Along the forward deck edge of an 8.4 m boat, a strip has to shield the deck's 4 mm skirt from knocks, salt and sun, and finish the line where deck meets hull. It lies on a face that reaches from the hull's rim at 1,255 mm above the base line to the sheer at 1,330, leans inboard by 0.75 mm over that height, and follows an arc of 16.4 m radius in plan, from 2,814 mm ahead of the stern, where a straight strip 3 mm thick meets it, to 8,393 mm at the bow. It is bonded on, 400 are needed a year, and bar stock is 6 m long.

The strip must match its straight neighbour, so I use the same kind of flat bar: 6063 aluminium, 75 x 3 mm. It fills the face from rim to sheer and stands little proud of the boat's side.

It is rolled to a middle radius of 16,398.5 mm over 19.85 degrees. The arc is 16,398.5 x 0.3464 = 5,681 mm long, so one strip comes out of a 6 m bar and the curve has no joint.

A straight bar could be sprung to this curve with only 70,000 x 1.5 / 16,400 = 6 MPa. Its ends would then pull at the adhesive while it cures. A rolled bar lies still.

The section is plain and has no holes, so water can get in behind it only at the edges and ends. The strip stands upright and the face leans in, so 0.1 mm of adhesive at the rim becomes 0.85 mm at the sheer. The adhesive must fill this wedge out to every edge. The same piece, turned over, fits the other side. Paint protects it from salt.

The model, in OpenSCAD:

```openscad
// Fore band, as it lies to starboard.
//
// The origin is the aft end of the straight strip, 14 mm ahead of the stern, at the middle of its thickness and height (1,292.5 mm above the base line).
// y runs forward along the straight strip, 0.65 degrees off the boat's centre line, x points outboard and z up.

$fn = 3600;

LENGTH = 8400;
RIM = 1255;
SHEER = 1330;
// the sheer in plan: a straight run, then one arc
WIDEST = 3000;
BOW_RADIUS = 16400;
STERN_TAPER = 0.65;
STEM = LENGTH - 5;
BAND = 3;
BAND_FROM = 14;

// Middle line of both strips: the straight one's run, and the radius and angle of this one's arc.
radius = BOW_RADIUS - BAND / 2;
run = (WIDEST - radius * sin(STERN_TAPER) - BAND_FROM) / cos(STERN_TAPER);
angle = round((asin((STEM - 2 - WIDEST) / radius) + STERN_TAPER) * 1000) / 1000;

module band() {
    translate([-radius, run, 0])
        rotate_extrude(angle = angle)
            translate([radius, 0])
                square([BAND, SHEER - RIM], center = true);
}

band();
```
